After a quarter turn under a busway, a power box must lock by itself, and let go under a thumb with 20 N or less. This part does the locking.

Datum: the axis of its 4.9 mm pin, which lies across the busway; the middle of the busway's slot.

- The box's end face is 6.5 mm from the axis on the inner side. Its ears hold the pin, reach 5 mm round it, and end 21 mm to each side of the middle.
- The busway's underside is 13.6 mm above the axis. Its slot is 47 mm wide between lips 4 mm thick.
- As the turn ends, the busway's outer edge arrives crosswise above the part, from the left for someone who faces the box's end, and the part has to duck under it.
- Locked: at least 8 mm deep in the slot. Released: everything at least 1.5 mm below the underside.
- A twist of 10 N m on the box, 220 mm away, puts 45 N on it, along the pin.
- A spring pushes it outward 8 mm from the axis, below the pin. Its torque is 75 N mm at rest and 145 N mm after 38 degrees.
- 20,000 a year.

Nose, ramp, thumb pad and two bearing cheeks all fold from one 1.5 mm blank. It is stamped and folded soft in C45, then spring tempered, zinc plated and baked.

The latch is 46 mm wide, so the cheeks straddle the ears and the nose stands 0.5 mm from the slot's edge. The nose rises 24.5 mm above the pin, 10.9 mm into the slot. It is 8 mm wide at its root; 45 N on the lip's upper edge, 9 mm up, gives 45 × 9 / (8 × 1.5²/6) = 135 MPa, little for tempered steel.

The ramp starts 1.1 mm below the busway's underside, so the arriving edge rides up it and pushes the latch down.

At rest the cheeks' heels lie on the box's end face. Their toes meet it after 38 degrees, when every part of the latch is at least 2.5 mm below the busway.

The pad is 18 mm wide and reaches 20.6 mm below the pin. A thumb 13 mm down needs 145 / 13 = 11 N against the spring.

The model, in CadQuery:

```python
"""Latch. In the turn the busway's edge rides up the ramp; then the nose springs into the slot and stops the box from turning back.

Another part of the box stops it from turning on.
The pin's axis is z, with z = 0 in the middle of the busway's slot; y points up to the busway, and x in to the box."""

import cadquery as cq
from math import atan2, copysign, cos, pi, radians, sin, tan

PLAY = 0.15
PIN_OFF = 6.5
EAR_R = 5
LATCH_W, LATCH_T, LATCH_R, LATCH_BACK, LATCH_OUT, LATCH_IN = 46, 1.5, 2.3, 7.5, -17.5, -7.5
LATCH_HOLE = 5.1
NOSE_Y, NOSE_W, NOSE_KNEE, LATCH_SWING = 24.5, 2.5, 18, 38
HEEL_Y, TOE, RAMP_Y, RAMP_Z = 2, (-7, -10), (12.5, 29, 26), 6
PAD_X, PAD_W, PAD_R, RELIEF_W, RELIEF_X, RELIEF_Z = -8, 18, 3, 2, -13, 18


def beside(path, off, closed=False):
    """The path that runs parallel on the left."""
    out, n = [], len(path)
    ways = [atan2(b[1] - a[1], b[0] - a[0]) for a, b in zip(path, path[1:] + path[:1])]
    for i, (u, v, r) in enumerate(path):
        before = ways[i - 1] if closed or i else ways[0]
        after = ways[i] if closed or i < n - 1 else before
        turn = round((after - before + pi) % (2 * pi) - pi, 12)
        way, far = before + turn / 2, off / cos(turn / 2)
        out.append((u - far * sin(way), v + far * cos(way), r and turn and r - off * copysign(1, turn)))
    return out


def band(path, left, right):
    return beside(path, left) + beside(path, right)[::-1]


def rounded(corners):
    """For each corner of a closed outline: where its arc starts and ends, and its radius, negative if it turns right."""
    out = []
    for a, (u, v, r), b in zip(corners[-1:] + corners, corners, corners[1:] + corners[:1]):
        before, after = atan2(v - a[1], u - a[0]), atan2(b[1] - v, b[0] - u)
        turn = (after - before + pi) % (2 * pi) - pi
        cut = r * tan(abs(turn) / 2)
        out.append(((u - cut * cos(before), v - cut * sin(before)), (u + cut * cos(after), v + cut * sin(after)), copysign(r, turn)))
    return out


def outline(plane, corners):
    arcs = rounded(corners)
    sketch = plane.moveTo(*arcs[-1][1])
    for start, end, r in arcs:
        sketch = sketch.lineTo(*start)
        if r:
            sketch = sketch.radiusArc(end, -r)
    return sketch.close()


def swung(y):
    """The point of the latch that meets the box's end face at y when the latch is fully pressed."""
    a = radians(LATCH_SWING)
    return PIN_OFF * cos(a) + y * sin(a), y * cos(a) - PIN_OFF * sin(a), 1


LATCH_BEND = LATCH_R + LATCH_T
BACK_EDGE = LATCH_W / 2 - LATCH_BEND
PAD_END = (PAD_X * cos(radians(LATCH_SWING)) - PIN_OFF) / sin(radians(LATCH_SWING)) + PLAY
CHEEK = [(LATCH_IN, -EAR_R, 4), swung(TOE[1]), swung(TOE[0]), (PIN_OFF, HEEL_Y, 1)]  # the heel rests on the box's end face, the toe ends the swing
PAD = [(-PAD_W / 2, PAD_END, PAD_R), (PAD_W / 2, PAD_END, PAD_R)]
PAD_RELIEF = [(PIN_OFF, PAD_W / 2 + RELIEF_W, 1), (RELIEF_X, PAD_W / 2 + RELIEF_W, 0.8), (RELIEF_X, PAD_W / 2, 0.8)]
NOSE = [(LATCH_OUT, NOSE_Y, 1), (LATCH_OUT + NOSE_W, NOSE_Y, 1.5), (LATCH_IN - RELIEF_W, NOSE_KNEE, 3)]
RAMP = [(-RELIEF_Z, RAMP_Y[0], 1), (RAMP_Z - 3.5, RAMP_Y[1], 3), (RAMP_Z, RAMP_Y[2], 1)]  # sloped both ways, so only the nose catches


def flange(corners, way):
    """A flange of the latch with its bend; it stands up (way 1) or down (-1) from the back, its outer face on z = 0."""
    root = LATCH_BACK + (way < 0) * LATCH_T
    path = [(root, -LATCH_BEND - 0.1, 0), (root, 0, LATCH_BEND), (root + way * LATCH_W, 0, 0)]
    sheet = outline(cq.Workplane("YZ"), band(path, 0, -way * LATCH_T)).extrude(LATCH_W, both=True)
    shape = [(corners[0][0], root, 0), *corners, (corners[-1][0], root, 0)]
    return sheet.intersect(outline(cq.Workplane("XY"), shape).extrude(LATCH_W, both=True))


half = [(LATCH_IN, RELIEF_Z, 0.8), (LATCH_IN, BACK_EDGE, 0), (PIN_OFF, BACK_EDGE, 0), *PAD_RELIEF, (PAD_X - LATCH_BEND, PAD_W / 2, 0)]
outer = [(LATCH_OUT, -RELIEF_Z, 0), (LATCH_OUT, BACK_EDGE, 0), (NOSE[-1][0], BACK_EDGE, 0), (NOSE[-1][0], RELIEF_Z, 0.8)]
back = outline(
    cq.Workplane("XZ", origin=(0, LATCH_BACK, 0)),
    outer + half + [(x, -z, r) for x, z, r in half[::-1]],
).extrude(-LATCH_T)
nose = flange(NOSE, 1).translate((0, 0, LATCH_W / 2))
ramp = flange(RAMP, 1).rotate((0, 0, 0), (0, 1, 0), -90).translate((LATCH_OUT - LATCH_BEND, 0, 0))
pad = flange(PAD, -1).rotate((0, 0, 0), (0, 1, 0), 90).translate((PAD_X, 0, 0))  # for the thumb
cheek = flange(CHEEK, -1).translate((0, 0, LATCH_W / 2))

latch = (
    back.union(nose)
    .union(ramp)
    .union(pad)
    .union(cheek)
    .union(cheek.mirror("XY"))
    .cut(cq.Workplane("XY").circle(LATCH_HOLE / 2).extrude(LATCH_W / 2, both=True))
)

result = latch
```
